One person lifts this vessel out of an electric furnace and pours from it 3 kg of gold, or the same 175 cm³ of silver or copper, at up to 1,150 °C. It hangs in the 62 mm bore of a ceramic fibre collar, whose top is the datum: below, the heated pot is 90 mm across, with ribs that reach to 35 mm from the axis and a floor 160.5 mm down, and above, the closed lid leaves a hollow 90 mm across and 28 mm high. The lifting tool closes two bowed 6 mm rods, 64 mm across inside, round the vessel above the collar, and must carry it without relying on friction; the furnace is made 3,000 times a year.

Graphite stands the heat, isn't wetted by these metals and turns easily, so the vessel is turned from rod and only its pouring notch is milled.

- **Capacity:** the 45 mm bore is 160 mm deep and holds about 250 cm³. The melt stands 110 mm deep (175 cm³ / 15.9 cm²), which leaves 50 mm for loose scrap.
- **Body:** 58 mm across, it has 2 mm a side in the collar and a 6.5 mm wall. It ends 149 mm down, 11.5 mm above the pot's floor.
- **Head:** 76 mm across and 21 mm high, it overlaps the collar's bore by 7 mm a side and fits under the lid.
- **Groove:** 7 mm high and 64 mm across at its bottom, it takes the rods to their full 6 mm. The rim above rests on them, so the load of 33.4 N (3 kg of metal and 0.4 kg of graphite) needs no squeeze.
- **Notch:** cut to a 12 mm diameter, it rises outward at 12° and is about 1.8 mm deep where the rim's outer chamfer begins.

CAD program (FreeCAD, mm):

```python
"""Crucible. z = 0 is the shoulder by which it hangs in the collar."""

import math

import FreeCAD as App
import Part
from FreeCAD import Vector

CRUCIBLE_D, CRUCIBLE_BORE, CRUCIBLE_L, CRUCIBLE_FLOOR = 58, 45, 149, 10
CRUCIBLE_R, CRUCIBLE_NECK_R, CRUCIBLE_EDGE, CRUCIBLE_MOUTH = 2, 1, 1.5, 2.5
SPOUT_D, SPOUT_DEPTH, SPOUT_SLOPE = 12, 1.5, 12  # the pouring notch, and its depth at the rim
HEAD_D, GROOVE_D, RIM = 76, 64, 7  # the head is a rim, a groove and a rim, each RIM high


def line(*points):
    return Part.makePolygon([Vector(x, 0, z) for x, z in points]).Edges


def corner(x, z, r, dx, dz):
    """A quarter round about (x, z), from the side at dx to the side at dz."""
    s = r * math.sqrt(0.5)
    start, middle, end = Vector(x + dx * r, 0, z), Vector(x + dx * s, 0, z + dz * s), Vector(x, 0, z + dz * r)
    return [Part.Arc(start, middle, end).toShape()]


SPOUT = App.Placement(Vector(-HEAD_D / 2, 0, 3 * RIM - SPOUT_DEPTH), App.Rotation(Vector(0, 1, 0), SPOUT_SLOPE)) * App.Placement(
    Vector(0, 0, SPOUT_D / 2), App.Rotation())  # the notch's axis is x

body, head, groove, bore = CRUCIBLE_D / 2, HEAD_D / 2, GROOVE_D / 2, CRUCIBLE_BORE / 2
bottom, floor, top = -CRUCIBLE_L, CRUCIBLE_FLOOR - CRUCIBLE_L, 3 * RIM

section = line((0, bottom), (body - CRUCIBLE_R, bottom))
section += corner(body - CRUCIBLE_R, bottom + CRUCIBLE_R, CRUCIBLE_R, 1, -1)[::-1]
section += line((body, bottom + CRUCIBLE_R), (body, -CRUCIBLE_NECK_R))
section += corner(body + CRUCIBLE_NECK_R, -CRUCIBLE_NECK_R, CRUCIBLE_NECK_R, -1, 1)
section += line((body + CRUCIBLE_NECK_R, 0), (head - CRUCIBLE_EDGE, 0), (head, CRUCIBLE_EDGE), (head, RIM), (groove, RIM),
                (groove, 2 * RIM), (head, 2 * RIM), (head, top - CRUCIBLE_EDGE), (head - CRUCIBLE_EDGE, top),
                (bore + CRUCIBLE_MOUTH, top), (bore, top - CRUCIBLE_MOUTH), (bore, floor + CRUCIBLE_R))
section += corner(bore - CRUCIBLE_R, floor + CRUCIBLE_R, CRUCIBLE_R, 1, -1)
section += line((bore - CRUCIBLE_R, floor), (0, floor), (0, bottom))

crucible = Part.Face(Part.Wire(section)).revolve(Vector(0, 0, 0), Vector(0, 0, 1), 360)
notch = Part.makeCylinder(SPOUT_D / 2, 2 * bore, Vector(-bore, 0, 0), Vector(1, 0, 0))
crucible = crucible.cut(notch.transformed(SPOUT.toMatrix())).removeSplitter()

result = crucible
Part.show(result)
```
